On each flank of a restaurant robot, a coloured ring surrounds a round wheel cover and closes the hole in the skirt, hiding the drive wheel.

Heights from the floor, widths from the robot's centre plane:
- The skirt is 3 mm thick and gently curved. It is in two halves, front and rear, which meet at the middle of the hole. The ring is bonded to the front half only, as the rear half comes off to change the battery. Its hole is 173 mm across, centred at 93 mm; the flank there lies 258 mm out.
- A lower band, inside the skirt, reaches from 25 to 59 mm and has the same round cut. The ring ends level with the band's lower edge.
- The wheel cover, 124 mm across and centred at 86 mm, is bonded on in front. Two 2.6 mm pegs on its back, 30 mm to each side, locate it.
- The tyre's outer face is 233 mm out. The tyre is 165 mm across with shoulders rounded to 19 mm, is centred at 82.5 mm, and can rise 8 mm on its suspension.
- It must survive shoes, chair legs and mop water.
- 400 a year, left and right together.

The piece has to follow a curved flank, locate two pegs and show a clean round edge. At 184 mm across its mould stays small, so it is injection moulded in ABS.

It is a shallow dish with a closed floor, sunk 6 mm below the flank; the wheel cover hides the middle, and only the rim shows as a ring. Its floor is 2 mm thick. A rim left solid back to the flange would be about 4.6 mm thick, over twice the floor, and its face would sink as it cools. So the back is cored out to 2 mm behind the face, or 1.8 mm square to the steepest slope, as far as 84 mm from the ring's centre. This leaves a lip 2 mm wide that carries the flange; the thickest spot, where lip and floor meet, is about 2.5 mm across. The dish's back lies about 250 mm out at the hole's centre, 17 mm clear of the tyre, but it leans in with the flank: near the tyre's top 7 mm is left, and 5 mm when the wheel has risen all the way. It still clears.

A flange about 1.6 mm thick, and 1.5 mm at the top, reaches 6 mm beyond the rim, behind the skirt, and gives a bonding face to the skirt's front half. The rear half only laps over it, and gets no adhesive. It stops at 59.5 mm, just above the band. The rim and the lip's inner side have 0.7 degrees of draft, and so has the cut at the bottom. Two 3 mm holes take the pegs with 0.2 mm of play all round.

The shape is the same to front and rear, so one mould serves both flanks.

CAD program (build123d, mm):

```python
"""Wheel ring."""

import math
from functools import cache
from build123d import *

BELLY_Z, BELLY_HALF, BELLY_FULL = 40, 261, 2.62  # widest section: height, half width, fullness (2 is an ellipse)
SKIRT_Z1 = 191
SKIRT_TUCK = 25
SKIRT_ROUNDING = 0.17
SKIRT_WALL = 3
BASE_SHORTER = 2  # half length is this much under half width
BAND_Z0 = 25
BAND_Z1 = 59
DISH_Z = 93
DISH_R = 86
DISH_DEPTH = 6
DISH_SLOPE = 18
DISH_WALL = 2
DISC_Z = 86
MOULD_DRAFT = 0.7
DISH_FLANGE_R = 92
DISH_FLANGE_BACK = 4.8
DISH_LIP = 2  # width of the lip behind the rim, which carries the flange
DISC_PEG = (30, 2.6)
SIDES = (1, -1)
GLUE_LINE = 0.1


def sin(degrees):
    return math.sin(math.radians(degrees))


def cos(degrees):
    return math.cos(math.radians(degrees))


def tan(degrees):
    return math.tan(math.radians(degrees))


def plan_points(a, b, full, z):
    """Round a rounded square of half width a and half length b: points, and the way out at each."""
    for turn in (90 + 7.5 * k for k in range(48)):
        point = Vector(cos(turn), sin(turn)) * (abs(cos(turn) / a) ** full + abs(sin(turn) / b) ** full) ** (-1 / full)
        yield point + Vector(0, 0, z), Vector(*[math.copysign(abs(v / half) ** (full - 1) / half, v) for v, half in ((point.X, a), (point.Y, b))]).normalized()


def closed_curve(points):
    return Wire([Edge.make_spline(points, periodic=True, parameters=list(range(len(points) + 1)))])


def neighbours(rows):
    return [(rows[max(k - 1, 0)], rows[min(k + 1, len(rows) - 1)]) for k in range(len(rows))]


def sections_of(rows, wall=0):
    rings = [list(plan_points(a, b, full, z)) for z, a, b, full in rows]
    return [closed_curve([point - out * wall * math.hypot(1, (q - p).dot(out) / (q - p).Z) for (point, out), (p, _), (q, _) in zip(ring, below, above)])
            for ring, (below, above) in zip(rings, neighbours(rings))]


def lofted(rows, wall=0):
    """The solid through rows, or the room that lies a wall inside it."""
    return Solid.make_loft(sections_of(rows, wall))


def skirt_row(z):
    tuck = ((z - BELLY_Z) / (SKIRT_Z1 - BELLY_Z)) ** 2
    half = BELLY_HALF - SKIRT_TUCK * tuck
    return z, half, half - BASE_SHORTER, BELLY_FULL - SKIRT_ROUNDING * tuck


@cache
def skirt_body(wall=0, top=204):
    return lofted([skirt_row(z) for z in range(44, top + 1, 32)], wall)


def skirt_side(y, z):
    _, a, b, full = skirt_row(z)
    return a * (1 - abs(y / b) ** full) ** (1 / full)


def behind_flank(depth):
    """All that lies behind the skirt's flank round the left wheel, sunk by depth(distance from the dish's centre)."""
    steps = range(-108, 109, 6)
    points = [[Vector(skirt_side(y, DISH_Z + z) - depth(math.hypot(y, z)), y, DISH_Z + z) for y in steps] for z in steps]
    return Solid.extrude(Face.make_surface_from_array_of_points(points, tol=0.03), (-80, 0, 0))


def ramp(r, start, width):
    """Rises smoothly from 0 at radius start to 1 at width further in."""
    return sin(90 * min(max((start - r) / width, 0), 1)) ** 2


@cache
def behind_dish():
    return behind_flank(lambda r: DISH_DEPTH * ramp(r, DISH_R + 2, DISH_SLOPE + 2))


def tapered(radius, z, y=0, way=1):
    """A round core along x with the mould's draft, of this radius at x = 250; way 1 narrows outward."""
    lean = 50 * tan(MOULD_DRAFT) * way
    return Solid.make_cone(radius + lean, radius - lean, 100, Plane((200, y, z), z_dir=(1, 0, 0)))


def about_x(radius, z, y=0, x=(200, 300)):
    return Solid.make_cylinder(radius, x[1] - x[0], Plane((x[0], y, z), z_dir=(1, 0, 0)))


@cache
def wheel_ring_sides():
    """The body under the ring's face, the body behind its back, and the pins for the disc's pegs."""
    with BuildPart() as face:
        add(behind_dish())
        add(tapered(DISH_R, DISH_Z), mode=Mode.INTERSECT)
        split(bisect_by=Plane((250, 0, BAND_Z0), z_dir=(-tan(MOULD_DRAFT), 0, 1)))
        with BuildPart():  # a flange behind the skirt
            add(about_x(DISH_FLANGE_R, DISH_Z))
            add(about_x(DISH_R - 2, DISH_Z), mode=Mode.SUBTRACT)
            add(skirt_body(SKIRT_WALL + GLUE_LINE), mode=Mode.INTERSECT)
            split(bisect_by=Plane.XY.offset(BAND_Z1 + 0.5))
    with BuildPart() as back:  # cored out to an even wall as far as the lip, so that the rim's face doesn't sink
        add(behind_dish().moved(Pos(-DISH_WALL, 0, 0)))
        add(tapered(DISH_R - DISH_LIP, DISH_Z), mode=Mode.INTERSECT)
        add(behind_dish().moved(Pos(-DISH_FLANGE_BACK, 0, 0)))
    return face.part, back.part, [about_x(DISC_PEG[1] / 2 + 0.2, DISC_Z, side * DISC_PEG[0], (230, 262)) for side in SIDES]


face, back, pins = wheel_ring_sides()
with BuildPart() as ring:
    add(face)
    add([back, *pins], mode=Mode.SUBTRACT)

result = ring.part
```
